This part divides a darkroom cabinet's photo chamber from the bays for filter wheel and electronics above it. Datum: its upper face, on the cabinet's centre line at the rear face; y runs forward, mm.

- Side walls: 397 apart inside, 380 deep, with lips front and rear that leave 360 between them.
- A 225 mm filter wheel must pass up into the front bay. A screwed cover closes the way from below, with M4 screws at x = ±146.5, y = 97, 222 and 347.
- A bulkhead stands on it from y = 58 to 74.
- Front panel: M4 studs at x = ±90, 14 below the datum.
- Rear: the service panel's lower edge is 18 below, its M4 screws at x = ±121, 11.5 below. The welded back starts 18.5 below.
- Cables: 12 mm grommets at (±140, 38), M12 gland at (100, 28).
- Earth studs at (-105, 30), (-40, 30), (50, 30) and (170, 310).
- 300 a year.

The opening for the wheel decides the layout. It is 276 x 262 mm with 10 mm corners, from y = 91 to 353, so the 225 mm wheel has at least 18 mm on every side when it is centred. Its rear edge stays 17 mm in front of the bulkhead.

The sheet is 1.5 mm DC01, laser-cut, folded down on four sides, welded in and powder-coated. The front and side lips are 25 mm. The front lip is 359.4 mm long, which lets it drop between the walls' lips with 0.3 mm at each end.

The rear lip is deeper, 35 mm, because two sheets meet on it. Above the seam it holds nuts for the service panel; below, 16.5 mm is left for spot-welding the back.

Holes for the front panel's M4 studs are 6 mm, since they must line up across several bends and welds. The cover's nuts are pressed in, 8.5 mm from the opening's edge.

The part in build123d (millimetres):

```python
"""Ceiling, drawn upside down: z = 0 is its upper face and the lips rise toward +z.

The origin lies 190 mm forward of the datum, at mid-depth; y runs forward, and x is reversed.
"""

from build123d import *

WIDTH, HEIGHT, FOOT = 400, 635, 10
DEPTH = 380
SHEET, THIN, THICK = 1.5, 1, 2  # every bend has an inside radius of one thickness
FIT, COAT = 0.4, 0.1  # play a side where one folded pan goes over another, and the room that powder takes on a face
TOP, MID, SIDE_X = FOOT + HEIGHT, DEPTH / 2, WIDTH / 2
INSIDE = WIDTH - 2 * SHEET
LENS_Y = MID
LIP = 20
DECK_LIP = 25
BACK_LAP = 17
CEILING_Z = 466
BULKHEAD_Y = 74
HATCH, HATCH_Y, HATCH_LAP = (276, 262), 222, 17
STUD_HOLE = 6
SEAM_Z = 448
PORT_X = 176
PORT_Z = 568
PORT_SCREWS = 109
SERVICE_LABEL_Z = 565
DOOR_W = WIDTH
DOOR_T = 20
FACE_Y, DOOR_GAP = DEPTH + THICK, 4.5
LINER_Y = FACE_Y + DOOR_GAP
HINGE_Z = (70, 238, 406)
HINGE_SCREWS = 25
LEAF_T = 4
HINGE_X, HINGE_Y = SIDE_X + LEAF_T, FACE_Y + DOOR_GAP / 2
SWITCH_X = -170
SWITCH_Z = 478
PIN_HOLE = 4.5
TABLE_W, TABLE_D, TABLE_H, TABLE_Z = 320, 280, 104, 42
PAN_Z = TABLE_Z + 58
PAN_H = 30
PAN_STANDOFF = 4
TUBES = 6
TUBE_PITCH = 36
RIDGE_TAB_X = 80
BALLAST = (110, 30, 22)
THERMOSTAT_SCREWS = 24
TABLE_INLET_X = -100
CLIP_X, CLIP_Z, CLIP_SLANT = 0, TABLE_Z + 38, 30
SLIDE_T = 12.7
SLIDE_Z = TABLE_Z + 20
RAIL_X = TABLE_W / 2 + SLIDE_T + SHEET
PLATE_T = 16
HEAD_COUNTERBORE = (9, 5.4)
HEAD_Z = TOP + PLATE_T
PCB_T = 1.6
BOARD_STANDOFF = 16
BOARD_Y = 2
BOARD_Z = 474
BOARD_HOLES = [(8, 5), (50, 5), (8, 54), (8, 124), (50, 124), (50, 80)]
BAR_Z = 340
BAR_STANDOFF = 6
BAR_HOLES = (-100, 0, 100)
UP, DOWN, RIGHT, LEFT, FRONT, REAR = (0, 0, 1), (0, 0, -1), (1, 0, 0), (-1, 0, 0), (0, 1, 0), (0, -1, 0)
ON = (Align.CENTER, Align.CENTER, Align.MIN)
ONWARD = (Align.CENTER, Align.MIN, Align.MIN)
BOTH = (1, -1)
CUT = Mode.SUBTRACT


def at(x, y, z, normal=UP, along=None):
    """A place whose z axis is normal and whose x axis is along."""
    return Plane((x, y, z), x_dir=along or (FRONT if normal[0] else RIGHT), z_dir=normal).location


def behind(seats, grip):
    """The far side of a joint, where its nut sits."""
    return [seat * Pos(0, 0, -grip) * Rot(180, 0, 0) for seat in seats]


CEILING = at(0, MID, CEILING_Z, DOWN, LEFT)
COVER = at(0, HATCH_Y, CEILING_Z - SHEET, DOWN)
GLASS_Z = TABLE_Z + TABLE_H
SLIDES = [at(s * TABLE_W / 2, MID, SLIDE_Z, (s, 0, 0)) for s in BOTH]
TUBE_Y = [LENS_Y + (i - (TUBES - 1) / 2) * TUBE_PITCH for i in range(TUBES)]
RIDGES = [at(0, y + TUBE_PITCH / 2, PAN_Z + THIN) for y in TUBE_Y[:-1]]
BALLASTS = [at(0, y + TUBE_PITCH / 2, PAN_Z, DOWN, LEFT) for y in TUBE_Y[::2]]
TABLE_REAR = LENS_Y - TABLE_D / 2
THERMOSTAT = at(0, LENS_Y + TUBE_PITCH, PAN_Z, DOWN)
CORD_CLIP = at(CLIP_X, TABLE_REAR, CLIP_Z, REAR) * Rot(0, 0, CLIP_SLANT)
CONTROL = at(SIDE_X - BOARD_STANDOFF, BOARD_Y, BOARD_Z, LEFT)
BARS = [at(s * (SIDE_X - BAR_STANDOFF), LENS_Y, BAR_Z, (-s, 0, 0), (0, 0, s)) for s in BOTH]
GROMMETS = [at(s * 140, 38, CEILING_Z) for s in BOTH] + [at(120, BULKHEAD_Y, 590, FRONT)]
GLAND = at(100, 28, CEILING_Z)
ROOF_SEATS = [at(x, -SHEET, TOP - 9.5, REAR) for x in (-165, 0)]
CEILING_SEATS = [at(s * 121, -SHEET, SEAM_Z + 6.5, REAR) for s in BOTH]
INLET_SEATS = [at(-135, -SHEET, 560, REAR)]
PORT_SEATS = [at(PORT_X, -SHEET, PORT_Z + s * PORT_SCREWS / 2, REAR) for s in BOTH]
FOOT_SEATS = [at(s * (SIDE_X - 13), y, FOOT - 4, DOWN) for s in BOTH for y in (25, DEPTH - 20)]
RAIL_STUDS = [at(s * (RAIL_X - 24), y, FOOT) for s in BOTH for y in (30, DEPTH - 30)]
COVER_SEATS = [COVER * seat * Pos(0, 0, THIN) for seat in GridLocations(HATCH[0] + HATCH_LAP, HATCH[1] / 2 - 6, 2, 3)]
OUTER_SEATS = [slide * Pos(x, 0, SLIDE_T - 1.5) * Rot(180, 0, 0) for slide in SLIDES for x in (-155, 155)]
INNER_SEATS = [slide * Pos(x, 0, 1.5) for slide in SLIDES for x in (-100, 100)]
PAN_SEATS = [at(s * TABLE_W / 2, LENS_Y + k * 2 * TUBE_PITCH, PAN_Z + PAN_H / 2, (s, 0, 0)) for s in BOTH for k in BOTH]
FRAME_SEATS = [at(s * (TABLE_W / 2 + FIT + THIN), LENS_Y + k * 50, GLASS_Z - 10, (s, 0, 0)) for s in BOTH for k in BOTH]
RIDGE_SEATS = [ridge * Pos(s * RIDGE_TAB_X, s * TUBE_PITCH / 2, THIN) for ridge in RIDGES for s in BOTH]
BALLAST_SEATS = [ballast * Pos(s * (BALLAST[0] / 2 + 5), 0, 2) for ballast in BALLASTS for s in BOTH]
THERMOSTAT_SEATS, CLIP_SEATS = [THERMOSTAT * Pos(s * THERMOSTAT_SCREWS / 2, 0, THIN) for s in BOTH], [CORD_CLIP * Pos(0, 0, SHEET)]
JAMB_SEATS, LEAF_SEATS = ([at(HINGE_X, HINGE_Y + way * HINGE_SCREWS / 2, z + s * HINGE_SCREWS / 2, RIGHT) for z in HINGE_Z for s in BOTH]
                          for way in (-1, 1))
LINER_SEATS = [at(-DOOR_W / 2, LINER_Y + DOOR_T / 2, z, LEFT) for z in HINGE_Z]
HEAD_SEATS = [at(x, y, HEAD_Z - HEAD_COUNTERBORE[1]) for x, y in ((-108, 102), (-108, 220), (48, 170), (48, 220))]
BOARD_SEATS = [CONTROL * Pos(u, -v, PCB_T) for u, v in BOARD_HOLES]
BAR_SEATS = [bar * Pos(0, y, PCB_T) for bar in BARS for y in BAR_HOLES]
JAMB_STUDS = [at(s * (SIDE_X - 12), FACE_Y, z, REAR) for s in BOTH for z in (100, 250, 400, 590)]
ARCH_STUDS, LINTEL_STUDS, SILL_STUDS = ([at(s * x, FACE_Y, z, REAR) for s in BOTH] for x, z in ((70, TOP - 9.5), (90, CEILING_Z - 14), (90, FOOT + 14)))
FRONT_STUDS = JAMB_STUDS + ARCH_STUDS + LINTEL_STUDS + SILL_STUDS
BONDS = {**{f"to {name}": (at(x, y, CEILING_Z - SHEET), SHEET)
            for name, x, y in (("inlet", -105, 30), ("table", 50, 30), ("panel", -40, 30), ("front", 170, 310))},
         "to door": (at(SIDE_X, 335, 390, LEFT), SHEET), "door": (at(150, LINER_Y + SHEET, 280, REAR, UP), SHEET),
         "panel": (at(0, -SHEET, SERVICE_LABEL_Z, FRONT, LEFT), SHEET), "front": (at(50, FACE_Y, 490, REAR), THICK),
         "table": (at(TABLE_INLET_X - 25, LENS_Y - 2 * TUBE_PITCH + 22, TABLE_Z), SHEET), "pan": (at(-110, LENS_Y - TUBE_PITCH, PAN_Z + THIN, DOWN), THIN)}
EARTH_STUDS = {name: stud for name, (stud, t) in BONDS.items()}
CEILING_BONDS = list(BONDS)[:4]
CLINCH_HOLE = {"Clinch nut M4": 5.4, "Clinch nut M3": 4.2, "Stud": 4, "Earth stud": 4, "Board standoff": 4.2, "Bar standoff": 4.2,
               "Pan standoff": 7.1, "Door pin": PIN_HOLE}
BAR_FEET = [seat * Pos(0, 0, -PCB_T - BAR_STANDOFF) for seat in BAR_SEATS]
PRESSED = {
    "Right side-1": {"Earth stud": [EARTH_STUDS["to door"]], "Bar standoff": BAR_FEET[:3],
                     "Board standoff": [seat * Pos(0, 0, -PCB_T - BOARD_STANDOFF) for seat in BOARD_SEATS]},
    "Left side-1": {"Bar standoff": BAR_FEET[3:]},
    "Floor-1": {"Clinch nut M4": behind(FOOT_SEATS, 4 + SHEET), "Stud": RAIL_STUDS},
    "Roof-1": {"Clinch nut M4": behind(ROOF_SEATS, 2 * SHEET) + behind(HEAD_SEATS, PLATE_T - HEAD_COUNTERBORE[1] + SHEET)},
    "Service panel-1": {"Earth stud": [EARTH_STUDS["panel"]]},
    "Ceiling-1": {"Clinch nut M4": behind(CEILING_SEATS, 2 * SHEET) + behind(COVER_SEATS, THIN + SHEET),
                  "Earth stud": [EARTH_STUDS[name] for name in CEILING_BONDS]},
    "Inlet plate-1": {"Clinch nut M4": behind(INLET_SEATS, 2 * SHEET)},
    "Connector plate-1": {"Clinch nut M3": behind(PORT_SEATS, 2 * SHEET)},
    "Front panel-1": {"Stud": FRONT_STUDS, "Earth stud": [EARTH_STUDS["front"]]},
    "Door liner-1": {"Clinch nut M4": behind(LEAF_SEATS, LEAF_T + THIN + FIT + SHEET) + behind(LINER_SEATS, THIN + FIT + SHEET),
                     "Earth stud": [EARTH_STUDS["door"]], "Door pin": [at(SWITCH_X, LINER_Y + SHEET, SWITCH_Z, REAR)]},
    "Slide bracket-1": {"Clinch nut M4": behind(OUTER_SEATS[:2], 1.5 + SHEET)},
    "Slide bracket-2": {"Clinch nut M4": behind(OUTER_SEATS[2:], 1.5 + SHEET)},
    "Table housing-1": {"Clinch nut M4": behind(INNER_SEATS, 1.5 + SHEET) + behind(FRAME_SEATS, THIN + FIT + SHEET) + behind(CLIP_SEATS, 2 * SHEET),
                        "Earth stud": [EARTH_STUDS["table"]]},
    "Lamp pan-1": {"Pan standoff": [seat * Pos(0, 0, -SHEET - COAT - PAN_STANDOFF) for seat in PAN_SEATS], "Earth stud": [EARTH_STUDS["pan"]],
                   "Clinch nut M3": behind(RIDGE_SEATS + THERMOSTAT_SEATS, 2 * THIN) + behind(BALLAST_SEATS, 2 + THIN)}}


def holes(home, places, d, reach=6):
    """Round holes through the piece that stands at home."""
    with Locations(*[home.inverse() * place for place in places]):
        Cylinder(d / 2, 2 * reach, mode=CUT)


def clinch_holes(home, sheet):
    for fastener, places in PRESSED[sheet].items():
        holes(home, places, CLINCH_HOLE[fastener], 2)


def bend(length, t, angle=90):
    """The curved metal of a bend that starts on the x axis and runs toward +y."""
    with BuildPart() as curve:
        with BuildSketch(Plane.XZ):
            Rectangle(length, t, align=(Align.CENTER, Align.MIN))
        revolve(axis=Axis((0, 0, 2 * t), RIGHT), revolution_arc=angle)
    return curve.part


def past_bend(t, angle=90):
    return Pos(0, 0, 2 * t) * Rot(angle, 0, 0) * Pos(0, 0, -2 * t)


def tray(w, d, t, **flanges):
    """A sheet of w x d outside, with flanges (height, length) folded up at its edges N, S, E and W."""
    lost = {side: 2 * t * (side in flanges) for side in "NSEW"}
    flat_w, flat_d = w - lost["E"] - lost["W"], d - lost["N"] - lost["S"]
    with BuildPart() as sheet:
        with Locations(((lost["W"] - lost["E"]) / 2, (lost["S"] - lost["N"]) / 2)):
            Box(flat_w, flat_d, t, align=ON)
        for side, (height, length) in flanges.items():
            reach, span = (d, flat_w) if side in "NS" else (w, flat_d)
            edge = Rot(0, 0, 90 * "NWSE".index(side)) * Pos(0, reach / 2 - 2 * t)
            add(edge * bend(min(length, span), t))
            with Locations(edge * past_bend(t)):
                Box(length, height - 2 * t, t, align=ONWARD)
    return sheet.part


def deck(rear=DECK_LIP):
    """Floor and ceiling fit between the sides and their lips."""
    side, between_lips = (DECK_LIP, DEPTH - 7), WIDTH - 2 * LIP - 0.6
    return tray(INSIDE, DEPTH, SHEET, N=(DECK_LIP, between_lips), S=(rear, between_lips), E=side, W=side)


with BuildPart() as ceiling:
    add(deck(CEILING_Z - SEAM_Z + BACK_LAP))
    with BuildSketch(), Locations((0, HATCH_Y - MID)):
        RectangleRounded(*HATCH, 10)
    extrude(amount=SHEET, mode=CUT)
    holes(CEILING, LINTEL_STUDS, STUD_HOLE)
    holes(CEILING, GROMMETS[:2], 12)
    holes(CEILING, [GLAND], 12.3)
    clinch_holes(CEILING, "Ceiling-1")

result = ceiling.part
```
